A tail rotor's pitch slider spins, but the servo that moves it does not. Between them sits a ball bearing, and this part holds its outer ring and takes the servo's push.

The bearing is 8 x 16 x 5 mm. Set zero on its axis, at the face toward the rotor. The servo's arm holds a 6 mm ball, 7 mm wide, centred 20 mm straight below the axis and 3 mm behind that face. An M2.5 screw runs vertically up through the ball into your part.

The push is up to 156 N along the axis, either way, over 3 mm of travel each side of the middle. Only the outer ring may be touched. It flies outdoors. One per machine makes 100 a year.

A ring with one short arm does the job, milled from 7075 flat bar and bored from the rotor's side. It is 6 mm thick: 5 for the bearing and 1 for a lip with a 14 mm bore, which touches only the outer ring.

The lip carries the push toward the rotor. The other way, retaining compound holds; over 250 mm² of seat, 156 N is only 0.6 MPa, and its 20 mm lever adds about 3 at worst. The seat is 16.03 mm for that compound, because a press fit would squeeze a small bearing in a 2.5 mm wall.

The arm is 6 mm wide and ends 16.5 mm from the axis, where the ball sits. At its root, 9.5 mm from the ball's centre, bending gives 156 × 9.5/35 = 42 MPa. The M2.5 thread is 6 mm deep, and its core hole stops about 1 mm short of the bearing's seat.

The model, in CadQuery:

```python
"""Pitch ring. The origin is on the bearing's axis, at the middle of the ring's thickness, 3 mm behind the brief's zero.
z points to the rotor, and -x down to the ball."""

import cadquery as cq

PITCH = {2.5: 0.45, 3: 0.5, 4: 0.7, 5: 0.8}  # ISO metric coarse
CORNER = 3.5  # milled inside corners
LEAD_IN = 0.4
BOND = 0.03  # play of seats that take retaining compound

BALL_W = 7
SLIDER_BEARING = (8, 16, 5)
TAIL_RING_D, TAIL_RING_LIP_D, TAIL_RING_T, TAIL_RING_BALL = 21, 14, 6, 20
TAIL_RING_SEAT = TAIL_RING_BALL - BALL_W / 2


def tap(work, d, depth):
    """A blind thread, with its core hole three pitches deeper."""
    return work.cboreHole(d - PITCH[d], d, depth, depth + 3 * PITCH[d])


def seat(work, d, depth):
    """A bore for a bearing, with a lead-in."""
    return work.cskHole(d, d + 2 * LEAD_IN, 90, depth)


arm = (
    cq.Workplane("XY")
    .box(TAIL_RING_SEAT, TAIL_RING_T, TAIL_RING_T)
    .translate((-TAIL_RING_SEAT / 2, 0, 0))
)

part = (
    cq.Workplane("XY")
    .cylinder(TAIL_RING_T, TAIL_RING_D / 2)
    .union(arm)
    .edges("|Z")
    .edges(">>X[1]")  # where the arm meets the ring
    .fillet(CORNER)
)

part = seat(part.faces(">Z").workplane(origin=(0, 0, 0)), SLIDER_BEARING[1] + BOND, SLIDER_BEARING[2])
part = part.faces(">Z").workplane(origin=(0, 0, 0)).hole(TAIL_RING_LIP_D)
part = tap(part.faces("<X").workplane(origin=(0, 0, 0)), 2.5, 6)

result = part
```
